Upper case half of a children's camera tablet. Datum: case centre, back z 0, top edge +y; mm.
- Rear shell: z 15, outline 223×141, sides bowed 10/3.5, corners R29, lip 1×1, USB notch to cover, 9.6 wide, (−110,0). Face z 27; changeable artwork.
- Display 105.5×67.2×4.2 at (0,−5.5), back z 17.4, ribbon 20.5 at −y; window 97×55 at (0,−3).
- Camera barrel: notch 60 wide, floor y 43.3; ø10 pivots, axis y 58.4, z 15; detent bumps R1.5, x −48.6; stop lug x 35, reach 8.2.
- Keys: ø18 (±86,0) and ø11.2 (55.2,56.8), with tabs; volume 11.2×5.4–13.6 (75,54.7). Speaker ø23×4.4 (−92,46).
- Screws, 2.6×8: case, z 11.5: (±42,44),(±42,−57),(±97,−43),(−98,23),(97,43); main board, z 14.1: (−102,±11),(−57,−44.5),(−57,33.5),(25,−44.5),(25,33.5); 2.2×6: retainer (±58,16.5),(±58,−27.5); key boards, z 18: (±86,±14),(64.3,47.8),(87.5,53.4); grip (99,±28),(103,0).
- Grip and trim: right of x 86 and within R25 of (92.5,0); trim pegs ø2 (69.2,0),(76,±16.5),(87.7,±46),(87.7,±58); tabs 8×8 (90.8,±34).
- Bumper tongues 8×3, z 15: (±60,±67.4),(±98,±59.2),(±111,±24),(±28,−69.8),(±9.3,−70.4); those at x 98 and 111 pass through the grip's wall.
- Leads to hold, about z 15: camera ø2 at (42,58.4),(41,35.5); top keys, three ø0.8, at (60,34.5).
- Barrel pull 90 N, and 0.45 N·m against the stops of its half turn; corner bumper pull 90 N; screen push 50 N.
- 100,000 yearly.

Nearly every neighbour hangs from this piece, so it is one ABS injection moulding with its bosses, fences and key guides moulded in. It parts at z 15, where the pivot bearings and bumper slots are open halves, and the mould needs no side action.

The side wall is 2.2 mm. A 2 mm deck runs on under the grip and trim, and its top also forms the floor of a recess for artwork. Cups in the deck take the grip's bosses.

A 1.5 mm fence leaves the display 0.25 mm a side and opens 24 mm for its ribbon. Key holes have 0.3 mm of play a side, and paired ribs guide the tabs of the round caps.

The three forks for the leads run 2.5 mm past the parting line, to z 12.5, so their slots are 3.5 mm deep. If they stopped at z 15, the slots would be only 1 mm deep and couldn't hold the 2 mm camera lead or the top keys' wires. The camera lead's slots are 1.6 mm wide at the top and widen downward to 1.74 mm at the lead's middle, so they pinch it by 0.26 mm. Such a slot would leave the top keys' 0.8 mm wires loose, so their fork has a narrower one. At 0.7 mm, with 0.5° of draft a side, it is still under 0.75 mm at the lowest wire and pinches all three, one below the other.

Bosses are twice their screw's diameter and cored. The bumper slots are 7.8 mm wide, so they pinch the 8 mm tongues until the rear shell closes. A notched rib over the lug gives it a shoulder at each end of the half turn. Slight sink marks over the ribs are a risk I accept.

CAD program (build123d, mm):

```python
"""Front shell."""

from functools import cache
from math import atan2, degrees, dist
from build123d import *

LENGTH, WIDTH = 223, 141
BOW_X, BOW_Y, CORNER = 3.5, 10, 29  # bulge of the short and the long sides; corner radius
THICK, SPLIT = 27, 15  # heights of the face and the parting line
WALL, SIDE, RIB, DRAFT, FINE_DRAFT = 2, 2.2, 1.2, 1.5, 0.5
EDGE = 1.5
GAP = 0.15
LIP, LIP_HEIGHT, LIP_BREAK = 1, 1, 116  # locating lip, broken along the pod and its detent
FENCE = 1.5  # ribs that locate parts
DECK = THICK - WALL  # floor of the artwork's recess; it runs on under trim and grip
UNDER = DECK - WALL
FRAME, FRAME_R, LOBE_X, LOBE_R, LOBE_BLEND = 22, 8, 92.5, 25, 5  # raised frame, and its lobes round the two big keys
TRIM_X = 86
TRIM_WIDTH = 3.3
TRIM_TABS, TRIM_TAB = (-34, 34), (8, 8, 1.4)
PEG = 2
PEG_ANGLES, PEG_Y = (135, 180, 225), (46, 58)  # along the trim's bow and its legs
NOTCH_WIDTH, NOTCH_Y, NOTCH_R, NOTCH_RIM = 60, 43.3, 7, 3.6
GRILLE, GRILLE_PITCH, GRILLE_HOLE = (-94, 47.2), (3.05, 2.55), 1.4
GRILLE_ROWS = [(3, 0), (4, 0), (5, 0), (6, 0), (6, 0.5), (5, 0.5), (4, 0.5)]  # holes, and shift in pitches
SCREEN_Y, WINDOW, BEAD, BEAD_HEIGHT = -3, (97, 55), 2.3, 1.3
LCD, LCD_Y, LCD_PLAY = (105.5, 67.2, 4.2), SCREEN_Y - 2.5, 0.25  # stock 4.3 inch module, whose active area lies off centre
RIBBON_GAP = 24  # for its 40-way tail at 0.5 pitch
FOAM = 2
SQUEEZE = 0.3
SQUEEZED = FOAM * (1 - SQUEEZE)
LCD_BACK = UNDER - SQUEEZED - LCD[2]
RETAINER_PITCH = (116, 44)
KEY_X = 86
KEY_D = 18
POWER, POWER_D = (55.2, 56.8), 11.2
VOLUME = (75, 54.7)
VOLUME_SHAPE = (11.2, 5.4, 13.6)
KEY_BEAD = (1.2, 0.6)  # width and height of the rims round the two small keys
KEY_PLAY = 0.3
FLANGE = 1.2
COLLAR = 1.6
KEY_TAB = 2.3
KEY_BOARD_TOP = 18
KEY_BOARD_HOLES = [(0, -14), (0, 14)]
TOP_BOARD_HOLES = [(0, -8), (22.5, 0)]
POD_Y = 58.4
POD_FLAT = 38
POD_TAPER = 7
PIVOT_D = 10
PIVOT_PLAY = 0.15
TENON = (5, 4.4, 4)
SLEEVE_X = -32.6
SLEEVE_LENGTH = 18
FINGER = 12
SOCKET_R = 6
BUMP_R = 1.5
BUMP_RISE = 0.4
LUG, LUG_X = (4.5, 8.2, 2.5), 35  # stop lug: length, reach, and thickness on each half of the pod
CAMERA_LEAD = 2
LEAD_CLIPS, LEAD_CLIP = [(42, POD_Y), (41, 35.5), (60, 34.5)], (6, 1.6)  # two for the camera's lead, one for the top keys'; width and slot
KEY_LEAD_SLOT = 0.7  # the top keys' fork pinches wires of 0.8
CORNER_BUMPER_FROM, BOTTOM_BUMPER_LENGTH = (54, 18), 68
TONGUE = (8, 3)
TONGUE_INSET = 6
TONGUE_GRIP = 0.1
SPEAKER_AT, SPEAKER = (-92, 46), (23, 4.4)
SPEAKER_Z = UNDER - 0.5 - SPEAKER[1]  # its cone clears the deck
BOARD_FACE, BOARD_THICK = 12.5, 1.6
BOARD_HOLES = [(-102, -11), (-102, 11), (-57, -44.5), (-57, 33.5), (25, -44.5), (25, 33.5)]
USB_SHELL = (9.6, 4)
BIG, SMALL = (2.6, 8), (2.2, 6)
CASE_SCREWS = [(-42, 44), (42, 44), (-42, -57), (42, -57), (-97, -43), (97, -43), (-98, 23), (97, 43)]
GRIP_SCREWS, GRIP_RIB_X = [(99, -28), (103, 0), (99, 28)], 101  # a rib ties their cups along the deck's free edge
CASE_SEAT, GRIP_SEAT, SEAT = 10, 18.1, 1.5  # where the heads bear; thickness under a head
POD_PLACE = Pos(0, POD_Y, SPLIT)
SPEAKER_PLACE = Pos(*SPEAKER_AT) * Rot(Z=45)
KEY_PLACES = [Pos(-KEY_X, 0), Pos(KEY_X, 0) * Rot(Z=180)]
POWER_PLACE = Pos(*POWER) * Rot(Z=-90)
TOP_PLACE = Pos((Vector(POWER) + Vector(VOLUME)) / 2) * Rot(Z=degrees(atan2(VOLUME[1] - POWER[1], VOLUME[0] - POWER[0])))
CORNER_PLACES = [Pos(Z=SPLIT) * Rot(*turn) for turn in ((0, 0, 0), (0, 180, 0), (0, 0, 180), (180, 0, 0))]


def spots(place, points):
    """Points of a part, as they lie in the case."""
    return [tuple((place * Pos(p)).position)[:2] for p in points]


RETAINER_SCREWS = spots(Pos(0, LCD_Y), [p.position for p in GridLocations(*RETAINER_PITCH, 2, 2)])
KEY_SCREWS = [p for place in KEY_PLACES for p in spots(place, KEY_BOARD_HOLES)] + spots(TOP_PLACE, TOP_BOARD_HOLES)
PEGS = [*[spots(Pos(X=LOBE_X) * Rot(Z=angle), [(LOBE_R - (TRIM_WIDTH + GAP) / 2, 0)])[0] for angle in PEG_ANGLES],
        *[(TRIM_X + (TRIM_WIDTH + GAP) / 2, way * y) for y in PEG_Y for way in (-1, 1)]]


def prism(shape, start, end, angle=DRAFT, edge=0):
    """A drafted extrusion that narrows from start to end; edge rounds its far end."""
    with BuildPart() as part:
        with BuildSketch(Plane.XY.offset(start)):
            add(shape)
        extrude(amount=end - start)
        if angle:
            walls = [f for f in faces() if abs(f.normal_at().Z) < 0.5]
            draft(walls, Plane.XY.offset(start), angle if end > start else -angle)
        if edge:
            fillet(edges().group_by(Axis.Z)[-1 if end > start else 0], edge)
    return part.part


def slab(size, at=(0, 0), r=0):
    """A rectangle, with rounded corners if r is given."""
    with BuildSketch() as sketch:
        with Locations(tuple(at)):
            RectangleRounded(*size[:2], r) if r else Rectangle(*size[:2])
    return sketch.sketch


def grown(shape, amount, kind=Kind.ARC):
    with BuildSketch() as sketch:
        add(shape)
        offset(amount=amount, kind=kind)
    return sketch.sketch


def posts(points, d, tip, root):
    """Round bosses or core pins, d across at the tip and wider toward the root."""
    post = prism(disc(d), tip, root, -FINE_DRAFT)
    return Part([Pos(p) * post.solid() for p in points])


def pilots(points, screw, mouth, floor):
    """Cored holes for thread-forming screws."""
    pin = prism(disc(0.8 * screw[0]), mouth, floor, FINE_DRAFT)
    return Part([Pos(p) * pin.solid() for p in points])


def outline(inset=0, corner=CORNER):
    """The case at its parting line: four bowed sides and round corners."""
    x, y = LENGTH / 2 - BOW_X, WIDTH / 2 - BOW_Y
    with BuildSketch() as sketch:
        with BuildLine():
            for way in (1, -1):
                ThreePointArc((-x, way * y), (0, way * WIDTH / 2), (x, way * y))
                ThreePointArc((way * x, -y), (way * LENGTH / 2, 0), (way * x, y))
        make_face()
        if inset:
            offset(amount=-inset, kind=Kind.INTERSECTION)
        if corner:
            fillet(vertices(), corner - inset)
    return sketch.sketch


def notch(grow=0):
    """The pod's notch; its floor follows the barrel."""
    with BuildSketch() as sketch:
        with BuildLine():
            floor = Line((0, NOTCH_Y), (POD_FLAT / 2, NOTCH_Y))
            rise = PolarLine(floor @ 1, (NOTCH_WIDTH - POD_FLAT) / 2, POD_TAPER, length_mode=LengthMode.HORIZONTAL)
            Polyline(rise @ 1, (NOTCH_WIDTH / 2, WIDTH), (0, WIDTH))
            mirror(about=Plane.YZ)
        make_face()
        fillet(vertices().group_by(Axis.Y)[1], NOTCH_R)
        fillet([v for v in vertices().group_by(Axis.Y)[0] if abs(v.X) > 1], 6 * NOTCH_R)
        if grow:
            offset(amount=grow)
    return sketch.sketch


def grip_zone(inset=0):
    """All that lies right of the trim's left edge."""
    with BuildSketch() as sketch:
        with Locations((TRIM_X + inset, 0)):
            Rectangle(LENGTH / 4, WIDTH, align=(Align.MIN, Align.CENTER))
        with Locations((LOBE_X, 0)):
            Circle(LOBE_R - inset)
    return sketch.sketch


def recess(grow=0):
    """The artwork's recess, inside the raised frame."""
    with BuildSketch() as sketch:
        add(outline(FRAME - grow, corner=0))
        fillet(vertices().group_by(Axis.X)[0], FRAME_R + grow)
        add(Rot(Z=180) * Pos(X=LOBE_X) * disc(2 * (LOBE_R - grow)), mode=Mode.SUBTRACT)
        fillet([v for v in vertices() if v.X < -TRIM_X and abs(v.Y) < LOBE_R], LOBE_BLEND + grow)
        add(notch(NOTCH_RIM - grow), mode=Mode.SUBTRACT)
    return sketch.sketch


@cache
def upper_room():
    """The inside of the upper half of the case, with the rebate for the rear shell's lip."""
    with BuildPart() as part:
        add(prism(outline(SIDE), SPLIT, DECK, edge=0.5))
        add(prism(outline(SIDE - LIP - GAP) - slab((LIP_BREAK, WIDTH), (0, WIDTH / 2)), SPLIT, SPLIT + LIP_HEIGHT + GAP, 0))
        add(prism(notch(SIDE), SPLIT, THICK, -DRAFT), mode=Mode.SUBTRACT)
    return part.part


def bumper_span(corner, short=0):
    """The stretch of the rim that a corner bumper covers, or the bottom one."""
    if corner:
        return slab((LENGTH, LENGTH), [v + short + LENGTH / 2 for v in CORNER_BUMPER_FROM])
    return slab((BOTTOM_BUMPER_LENGTH - 2 * short, WIDTH / 2), (0, -WIDTH / 2))


@cache
def tongue_places(corner):
    """Frames on the outside of the wall, with y pointing out of the case."""
    line, places = Wire((outline().wire() & bumper_span(corner, TONGUE_INSET).face()).edges()), []
    for t in (0, 1 / 2, 1) if corner else (0, 1 / 3, 2 / 3, 1):
        along = line % t if (line @ t).cross(line % t).Z < 0 else -(line % t)
        places.append(Plane(line @ t, x_dir=along).location)
    return places


@cache
def wall_openings(play=-TONGUE_GRIP):
    """Slots for the bumpers' tongues and bearings for the pod's pivots, half in each shell."""
    with BuildPart() as part:
        with Locations(*[c * t for c in CORNER_PLACES for t in tongue_places(True)], *[Pos(Z=SPLIT) * t for t in tongue_places(False)]):
            Box(TONGUE[0] + 2 * play, 3 * SIDE, TONGUE[1])
        with Locations(POD_PLACE):
            Cylinder(PIVOT_D / 2 + PIVOT_PLAY, NOTCH_WIDTH + 2 * SIDE + 1, rotation=(0, 90, 0))
    return part.part


def cross_rib(x, end):
    """A rib square to the pod's axis, from the parting line to the inside of a shell."""
    return prism(slab((FENCE, 22), (x, POD_Y + 2)), SPLIT, end, -FINE_DRAFT)


def detent_socket(end):
    """Half of the socket that the sleeve's bumps ride in, with its hollow, and a rib that keeps the sleeve on."""
    with BuildPart() as part:
        add(cross_rib(SLEEVE_X - TENON[2] - FINGER, end))
        with BuildSketch(Plane.YZ.offset(SLEEVE_X)):
            with Locations((POD_Y, SPLIT)):
                Circle(SOCKET_R)
                with GridLocations(0, 2 * (SOCKET_R + BUMP_RISE - BUMP_R), 1, 2):
                    Circle(BUMP_R)
        extrude(amount=-SLEEVE_LENGTH, mode=Mode.SUBTRACT)
        add(cross_rib(SLEEVE_X - SLEEVE_LENGTH - FENCE / 2 - 2 * GAP, end))
    return part.part


def volume_shape():
    length, low, high = VOLUME_SHAPE
    with BuildSketch() as sketch:
        Polygon((-length / 2, -low / 2), (length / 2, -high / 2), (length / 2, high / 2), (-length / 2, low / 2), align=None)
        fillet(vertices(), 1)
    return sketch.sketch


def disc(d):
    with BuildSketch() as sketch:
        Circle(d / 2)
    return sketch.sketch


def key_holes():
    """The four guide holes: left, right, power, volume."""
    keys = [((-KEY_X, 0), disc(KEY_D)), ((KEY_X, 0), disc(KEY_D)), (POWER, disc(POWER_D)), (VOLUME, volume_shape())]
    return [Pos(at) * grown(shape, KEY_PLAY) for at, shape in keys]


def window_opening():
    return prism(slab(WINDOW, (0, SCREEN_Y), 0.8), UNDER, THICK, -3)


@cache
def front_body():
    """The front shell before it is hollowed."""
    with BuildPart() as part:
        with BuildSketch() as plan:
            add(outline())
            add(notch(), mode=Mode.SUBTRACT)
            fillet(vertices().group_by(Axis.Y)[-1], 2.2)
        add(prism(plan.sketch, SPLIT, THICK))
        add(prism(recess(), DECK, THICK, -10), mode=Mode.SUBTRACT)
        fillet(edges().group_by(Axis.Z)[-1], EDGE)
        add(prism(grip_zone(), SPLIT, THICK, -FINE_DRAFT) - prism(outline(SIDE + GAP), SPLIT, DECK, edge=0.5), mode=Mode.SUBTRACT)
    return part.part


def grip_cups():
    """Sockets in the deck for the grip's bosses."""
    return posts(GRIP_SCREWS, 2 * SMALL[0] + 2 * GAP, GRIP_SEAT + SEAT, DECK)


def key_cheeks(d):
    """Two ribs beside a round cap's tab, nearly down to the board, so that the tab can't leave them"""
    with BuildPart() as part:
        with Locations((d / 2 + FLANGE + KEY_PLAY + KEY_TAB / 2 + 0.1, 0)), GridLocations(0, 2 * (RIB + KEY_PLAY), 1, 2):
            add(prism(slab((KEY_TAB, RIB)), KEY_BOARD_TOP + KEY_PLAY, DECK, -FINE_DRAFT))
    return part.part


def lead_clip(at, slot=LEAD_CLIP[1], angle=4):
    """A fork that pinches leads at about the height of the pod's axis; its slot widens toward the mouth"""
    with BuildPart() as part:
        add(prism(slab((RIB, LEAD_CLIP[0]), at), SPLIT - 2.5, DECK, -FINE_DRAFT))
        add(prism(slab((2 * RIB, slot), at), SPLIT + CAMERA_LEAD / 2, SPLIT - 2.5, -angle), mode=Mode.SUBTRACT)
    return part.part


def trim_tabs():
    with BuildSketch() as sketch:
        with Locations(*[(TRIM_X + 0.8, y) for y in TRIM_TABS]):
            Rectangle(*TRIM_TAB[:2], align=(Align.MIN, Align.CENTER))
    return sketch.sketch


holes = key_holes()
with BuildPart() as inside:  # what hangs from the face
    for collar in (grown(holes[0], COLLAR), grown(holes[2], COLLAR), grown(holes[3], COLLAR) + slab((12, 6), (TRIM_X - 6, VOLUME[1] + 9))):
        add(prism(collar, UNDER, THICK, 0))
    add([*[place * key_cheeks(KEY_D) for place in KEY_PLACES], POWER_PLACE * key_cheeks(POWER_D)])
    with Locations(SPEAKER_PLACE):
        add(prism(disc(SPEAKER[0] + 2 * (GAP + FENCE)), SPEAKER_Z + 2, THICK, -FINE_DRAFT))
        add(prism(disc(SPEAKER[0] + 2 * GAP), SPEAKER_Z + 2, SPEAKER_Z + SPEAKER[1], 0), mode=Mode.SUBTRACT)
        add(prism(disc(SPEAKER[0] - 1), SPEAKER_Z + 2, DECK, 0), mode=Mode.SUBTRACT)
    add(prism(recess(WALL) + grip_zone(-WALL), UNDER, THICK, 0))
    with BuildSketch(mode=Mode.PRIVATE) as fence:
        add(slab([v + 2 * (LCD_PLAY + FENCE) for v in LCD], (0, LCD_Y)))
        add(slab([v + 2 * LCD_PLAY for v in LCD], (0, LCD_Y)), mode=Mode.SUBTRACT)
        add(slab((RIBBON_GAP, LCD[1]), (0, LCD_Y - LCD[1] / 2)), mode=Mode.SUBTRACT)
    add(prism(fence.sketch, UNDER, LCD_BACK + GAP, FINE_DRAFT))
    bosses = [(CASE_SCREWS, BIG, CASE_SEAT + SEAT), (BOARD_HOLES, BIG, BOARD_FACE + BOARD_THICK),
              (RETAINER_SCREWS, SMALL, LCD_BACK), (KEY_SCREWS, SMALL, KEY_BOARD_TOP)]
    add(posts(GRIP_SCREWS, 2 * SMALL[0] + 3, GRIP_SEAT, UNDER))
    add(prism(slab((FENCE, dist(*GRIP_SCREWS[::2])), (GRIP_RIB_X, 0)), UNDER, GRIP_SEAT + 1, FINE_DRAFT))
    add(detent_socket(THICK))
    add(cross_rib(LUG_X, THICK))
    with Locations(POD_PLACE * Pos(X=LUG_X)):  # the two shoulders that stop the lug
        Cylinder(PIVOT_D / 2 + 0.5, 3, rotation=(0, 90, 0), mode=Mode.SUBTRACT)
        with Locations((0, LUG[1] + KEY_PLAY)):
            Box(3, 3 * LUG[1], 2 * LUG[2], align=(Align.CENTER, Align.MAX, Align.CENTER), mode=Mode.SUBTRACT)
room = upper_room() - inside.part
with BuildPart() as part:
    add(front_body())
    add(room, mode=Mode.SUBTRACT)
    # Bead and window round the screen
    add(prism(slab([v + 2 * BEAD for v in WINDOW], (0, SCREEN_Y), 3), DECK, DECK + BEAD_HEIGHT, 5))
    add(window_opening(), mode=Mode.SUBTRACT)
    crest = edges().filter_by_position(Axis.Z, DECK + BEAD_HEIGHT - 0.01, DECK + BEAD_HEIGHT + 0.01)
    fillet([e for e in crest if abs(e.center().X) < WINDOW[0] / 2 + BEAD and abs(e.center().Y) < WINDOW[1] / 2 + 6], 0.7)
    # Key holes, the small ones in raised rims
    for hole in holes[2:]:
        add(prism(grown(hole, KEY_BEAD[0]), THICK, THICK + KEY_BEAD[1], 5))
    for hole in holes:
        add(prism(hole, UNDER, THICK + KEY_BEAD[1], FINE_DRAFT), mode=Mode.SUBTRACT)
    fillet(edges().group_by(Axis.Z)[-1], 0.5)
    # Speaker grille
    with BuildSketch(Plane.XY.offset(THICK)):
        for row, (count, shift) in enumerate(GRILLE_ROWS):
            with Locations((GRILLE[0] + shift * GRILLE_PITCH[0], GRILLE[1] + (row - 3) * GRILLE_PITCH[1])):
                with GridLocations(GRILLE_PITCH[0], 0, count, 1):
                    Circle(GRILLE_HOLE / 2)
    extrude(amount=-WALL, mode=Mode.SUBTRACT)
    # Bosses, cups for the grip, and windows and holes for the trim's tabs and pegs
    for points, screw, tip in bosses:
        for high in (False, True):
            if some := [p for p in points if room.is_inside((*p, DECK - 1)) == high]:
                root = DECK if high else UNDER
                add(posts(some, 2 * screw[0], tip, root))
                add(pilots(some, screw, tip, root + 0.8), mode=Mode.SUBTRACT)
    add(grip_cups(), mode=Mode.SUBTRACT)
    with Locations(*[(*p, GRIP_SEAT) for p in GRIP_SCREWS]):
        Cylinder(SMALL[0] / 2 + GAP, 4 * SEAT, mode=Mode.SUBTRACT)
    add(prism(grown(trim_tabs(), GAP), UNDER, DECK, 0), mode=Mode.SUBTRACT)
    add(posts(PEGS, PEG + 0.2, DECK, UNDER), mode=Mode.SUBTRACT)
    add(wall_openings(), mode=Mode.SUBTRACT)
    # Forks for the leads; they reach below the parting line, so they are added after the hollowing
    add([*map(lead_clip, LEAD_CLIPS[:2]), lead_clip(LEAD_CLIPS[2], KEY_LEAD_SLOT, FINE_DRAFT)])
    # A tongue closes the rear shell's notch over the USB receptacle
    tongue = slab((SIDE - LIP, USB_SHELL[0] - 2 * GAP), ((SIDE + LIP - LENGTH) / 2 + 0.1, 0))
    add(prism(tongue, SPLIT, BOARD_FACE + GAP, FINE_DRAFT))
    add(prism(tongue + Pos(X=-LIP / 2) * tongue, SPLIT, SPLIT + LIP_HEIGHT + GAP, 0))

result = part.part
```
